- Two equipment trays slide onto a robot's steel deck from opposite sides. This part keeps their inner edges from lifting; screws hold the outer edges.
- Trays: 5 mm thick, lying on the deck, inner edges 18 mm either side of the centreline when home.
- Deck: 4 mm thick, with a slot on the centreline 24.4 mm across the robot and 4.4 mm along it.
- Each tray weighs about 3 kg loaded. Allow 75 N upward from a tray edge under a 5 g knock.
- Trays are pushed home by hand, without sight of this edge.
- Needed: 2,000 a year.

One T-shaped plate between the trays can hold both. It is laser-cut from 4 mm S235, stands in the deck's slot on a 24 mm tab and is welded there. The tab is 3 mm long, so it stays inside the 4 mm deck.

The stem is 32 mm wide, which leaves 2 mm to each tray's edge, so the trays stop on their own fixings and not here. Each arm laps 8 mm over its tray, with its underside 5.5 mm above the deck: half a millimetre of play over the 5 mm tray. Over the last 4 mm the underside rises by 2 mm, and this ramp finds the edge of a tray pushed in blind.

The arms are 8.5 mm deep at the stem. With 75 N at 6 mm the bending stress is about 9 MPa, so the shape follows from handling and not from strength.

CAD program (FreeCAD, mm):

```python
"""Tray keeper. Stands between the trays, and its two arms hold their inner edges down: x across the robot, y up from the deck."""

import FreeCAD as App
import Part
from FreeCAD import Vector

TAB = 24
PLATE_T = 4
DECK_T = 4
TRAY_T = 5
TRAY_Y = (18, 204)
KEEPER_LAP = 8
KEEPER_H = 14
KEEPER_PLAY = 0.5


def both_ways(half):
    """The points of an outline from its half at +x."""
    return [*half, *[(-x, y) for x, y in reversed(half)]]


stem, arm, under = TRAY_Y[0] - 2, TRAY_Y[0] + KEEPER_LAP, TRAY_T + KEEPER_PLAY
points = [Vector(x, y, -PLATE_T / 2) for x, y in both_ways([(TAB / 2, 1 - DECK_T), (TAB / 2, 0), (stem, 0), (stem, under), (arm - 4, under), (arm, under + 2), (arm, KEEPER_H)])]
keeper = Part.Face(Part.makePolygon(points + points[:1])).extrude(Vector(0, 0, PLATE_T))

# the upper outer corners of the arms
corners = [e for e in keeper.Edges if abs(e.CenterOfMass.x) > arm - 0.01 and e.CenterOfMass.y > KEEPER_H - 0.01]
keeper = keeper.makeFillet(3, corners)

result = keeper
Part.show(result)
```
